This rod joins an eccentric on a sewing machine's main shaft to the lever that drives the cloth feed. From the eccentric's centre to the ball on the lever is 129.4 mm.

At the top it screws into the eccentric's strap, whose threaded face is 27 mm from the eccentric's centre. At the bottom it screws into a bought rod end, whose face is 27 mm from the ball's centre. Both are M5 right-hand with 11 mm of usable thread, and a 2.5 mm nut locks each. The fitter must be able to change the length by 1 mm either way.

The eccentric's throw is 1.3 mm at up to 4,200 rpm. If the feed jams, the motor's 2.7 N·m puts about 2.1 kN on the rod, in push or pull. 300 a year.

Between the two threaded faces lie 129.4 − 54 = 75.4 mm. I make the rod 92 mm long, so 8.3 mm of thread enters each end, over one and a half diameters, and 2.7 mm of depth is left for adjustment.

The stock is 6.35 mm bar in free-cutting steel. Only the last 15 mm at each end is turned and threaded M5, which leaves room for the lock nut. The middle stays at bar size. Both threads are right-hand, so turning the rod itself changes nothing. The fitter takes the rod end off the lever and turns it by half turns, 0.4 mm each.

The weakest section is the relief behind the thread, 3.96 mm thick. A jam of 2.1 kN on its 12.3 mm² gives 170 MPa, less than half the yield of cold-drawn bar. The finish is black.

The model, in OpenSCAD:

```openscad
// Feed rod.

$fn = 96;

FEED_ROD = 92;
length = FEED_ROD;

// The profile of a male thread from its shoulder to its tip: relief, thread and chamfer.
function thread_end(d, pitch, root, tip) =
    let (s = sign(tip - root), relief = 1.6 * pitch)
    [
        [d / 2 - 0.65 * pitch, root],
        [d / 2 - 0.65 * pitch, root + s * relief],
        [d / 2, root + s * relief],
        [d / 2, tip - s * 0.6 * pitch],
        [d / 2 - 0.6 * pitch, tip],
    ];

function reverse(points) = [for (i = [len(points) - 1 : -1 : 0]) points[i]];

profile = concat(
    [[0, -length / 2]],
    reverse(thread_end(5, 0.8, 15 - length / 2, -length / 2)),
    [
        [3.175, 15 - length / 2],
        [3.175, length / 2 - 15],
    ],
    thread_end(5, 0.8, length / 2 - 15, length / 2),
    [[0, length / 2]]
);

rotate_extrude()
    polygon(profile);
```
